Design the two flat side walls of a granulator's feed box, 600 a year. The operator watches for jams through them. They stop thrown plastic chips and carry the chute.

Points are (along, up) in mm from the middle of the box's foot. An 8 mm hood closes on the wall's edge. Its inner face runs through (−135,0), (−135,81), (−209,209), (−209,485) and (41,666), then level to 64. Its bends have 8 mm radii there, but 16 mm at (−135,81). An 8 mm back has its inner face at +135. The chute's underside passes (135,433) and climbs at 35°. Its funnel flares out from 673.6 up.

M8 screws hold the chute at (87,417), (115,661), (241,644), (241,544) and (172,476). Others hold a steel facing at (−112,83), (126,83), (126,194), (126,305), (−84,376) and (−196,243). M6 screws at (±70,29) hold the base frame.

The wall has to be clear and still take the knock of a flying chip, so I choose polycarbonate. Routing it from flat sheet needs no mould, which suits 600 a year.

Hood and back are screwed into the wall's edge, and this decides the thickness. An M3 thread in a 10 mm edge leaves (10 − 3)/2 = 3.5 mm of plastic on each side. There are 17 such threads, 12 mm deep: 13 for the hood and four for the back.

The outline follows the hood's inner face, bends included, then the back and the chute's underside. It runs on to 258 mm, 17 mm past the chute's outermost screws, and stops at 673 mm, just under the flare. Two hollow corners have 6 mm radii for the router's cutter.

Eleven 9 mm holes and two of 6.6 mm go straight through, and the edge threads lie at mid-thickness, so one piece fits either side.

The model, in CadQuery:

```python
"""Pane. x runs along from the middle of the box, as in the brief, but z counts from the floor: the box's foot is at z = 541."""

from math import radians, tan
import cadquery as cq

AXIS_Z = 435
BLOCK_H = 105
COLLAR_Z = AXIS_Z + BLOCK_H
COLLAR_H = 60
COLLAR_SCREWS = [(x, COLLAR_Z + COLLAR_H / 2) for x in (-70, 70)]
BOX_X = 143
BOX_Z = COLLAR_Z + 1
BOX_LEFT = -217
NECK_Z = 1215
PANE_T = 10
HOOD_T = 8
ROUTED_R = 6  # in the panes' hollow corners
NECK_LEFT = 65
NECK_RIGHT = 337
CHUTE_KNEE = 1115
CHUTE_SLOPE = 35
PANE_RIGHT = 258
HOOD = [(NECK_LEFT - 1, NECK_Z), (38, NECK_Z), (BOX_LEFT, 1030), (BOX_LEFT, 748), (-BOX_X, 620), (-BOX_X, BOX_Z)]
HOOD_SCREWS = [(0, [12]), (1, range(22, 260, 58)), (2, [*range(15, 200, 58), 265]), (3, [35, 110])]  # face, distances along it
HOOD_SCREW = 3
HOOD_TAP = 12
BACK_SCREWS_Z = [650, 765, 870, 940]
PLATE_BOLTS = [(-112, 624), (126, 624), (126, 735), (126, 846), (-84, 917), (-196, 784)]
SHARED_BOLT = (87, 958)  # through side plate, pane and chute
CHUTE_BOLTS = [(115, 1202), (241, 1185), (241, 1085), (172, 1017)]
PITCH = {3: 0.5, 4: 0.7, 5: 0.8, 6: 1, 8: 1.25, 10: 1.5, 12: 1.75, 16: 2}
CLEAR = {3: 3.4, 4: 4.5, 5: 5.5, 6: 6.6, 8: 9, 10: 11, 12: 13.5}
X, Y, Z = cq.Vector(1, 0, 0), cq.Vector(0, 1, 0), cq.Vector(0, 0, 1)


def inset(line, by):
    """An open line of points, moved to its left with mitred corners."""
    points = [cq.Vector(*p) for p in line]
    lefts = [Z.cross((b - a).normalized()) for a, b in zip(points, points[1:])]
    moved = [p + (m + n) * (by / (1 + m.dot(n))) for p, m, n in zip(points, [lefts[0], *lefts], [*lefts, lefts[-1]])]
    return [(p.x, p.y) for p in moved]


def spot(point, way):
    """The place of a hole or fastener: way points out of the face."""
    return cq.Location(cq.Plane(origin=point, xDir=Y, normal=way))


def raised(places, by):
    return [place * cq.Location((0, 0, by)) for place in places]


def tap(d, depth):
    """A blind thread over a tap drill that goes three pitches further."""
    core, deep = d - PITCH[d], depth + 3 * PITCH[d]
    profile = [(0, 0), (d / 2, 0), (d / 2, -depth), (core / 2, -depth), (core / 2, -deep), (0, -deep - 0.3 * core)]
    return cq.Workplane("XZ").polyline(profile).close().revolve(360, (0, 0), (0, 1)).val()


def chute_z(x):
    return CHUTE_KNEE - (NECK_RIGHT - x) * tan(radians(CHUTE_SLOPE))


def hood_screws():
    """The hood's screws on the plane y = 0."""
    places = []
    for face, distances in HOOD_SCREWS:
        a, b = (cq.Vector(x, 0, z) for x, z in HOOD[face:face + 2])
        along = (b - a).normalized()
        places += [spot(a + along * d, Y.cross(along)) for d in distances]
    return places


BACK_SCREWS = [spot(cq.Vector(BOX_X, 0, z), X) for z in BACK_SCREWS_Z]

back, top, under = BOX_X - HOOD_T, NECK_Z - 1, inset(HOOD, HOOD_T)
edge = [(NECK_LEFT + 1, under[0][1]), *under[1:], (back, BOX_Z), (back, chute_z(back)), (PANE_RIGHT, chute_z(PANE_RIGHT)),
        (PANE_RIGHT, top), (NECK_LEFT + PANE_T, top)]
corners = {0: ROUTED_R, 1: HOOD_T, 2: HOOD_T, 3: HOOD_T, 4: 2 * HOOD_T, 7: ROUTED_R}

pane = cq.Workplane("XZ").polyline(edge).close().extrude(PANE_T / 2, both=True)
for k, radius in corners.items():
    x, z = edge[k]
    pane = pane.edges("|Y").edges(cq.selectors.NearestToPointSelector((x, 0, z))).fillet(radius)

face = cq.Workplane("XZ", origin=(0, PANE_T / 2, 0))
pane = pane.cut(face.pushPoints([*PLATE_BOLTS, SHARED_BOLT, *CHUTE_BOLTS]).circle(CLEAR[8] / 2).extrude(PANE_T))
pane = pane.cut(face.pushPoints(COLLAR_SCREWS).circle(CLEAR[6] / 2).extrude(PANE_T))

thread = tap(HOOD_SCREW, HOOD_TAP)
for place in raised(hood_screws() + BACK_SCREWS, -HOOD_T):
    pane = pane.cut(cq.Workplane(obj=thread.moved(place)))

result = pane
```
